Four feet carry a 540 g quadcopter on the ground, one under each arm, so 12,000 are used a year. The arm's flat underside is at least 8.2 mm wide between 13.5 and 34 mm inboard of the motor axis; nearer the motor its screw heads are in the way. Screw heads elsewhere on the craft hang 3.65 mm below that underside and should not scrape the floor. Landings are frequent and sometimes hard.

Height decides this part. At 5 mm it holds the lowest screw heads 1.35 mm off the floor. A hard landing can still squeeze the foam that far and let them touch, which is accepted to keep the craft low.

Foam softens the landing and weighs almost nothing. The foot is a plain block, 14 × 7 mm, so it stays inside the arm's edges and fits between the motor's screws and the arm's inner end. The craft's weight puts 5.3 / 4 = 1.3 N on each, about 0.014 MPa.

It is cut from self-adhesive sheet on a steel-rule die, many at a stroke, and pressed on by hand. The corners are rounded to 1.5 mm, which leaves no sharp corner to start peeling.

The model, in FreeCAD:

```python
"""Landing pad."""

import FreeCAD as App
import Part
from FreeCAD import Vector

FOOT_L = 14
FOOT_W = 7
FOOT_H = 5
FOOT_R = 1.5

foot = Part.makeBox(FOOT_L, FOOT_W, FOOT_H, Vector(-FOOT_L / 2, -FOOT_W / 2, 0))
upright = [
    e
    for e in foot.Edges
    if abs(e.Vertexes[0].X - e.Vertexes[1].X) < 1e-6
    and abs(e.Vertexes[0].Y - e.Vertexes[1].Y) < 1e-6
]
foot = foot.makeFillet(FOOT_R, upright)

result = foot
Part.show(result)
```
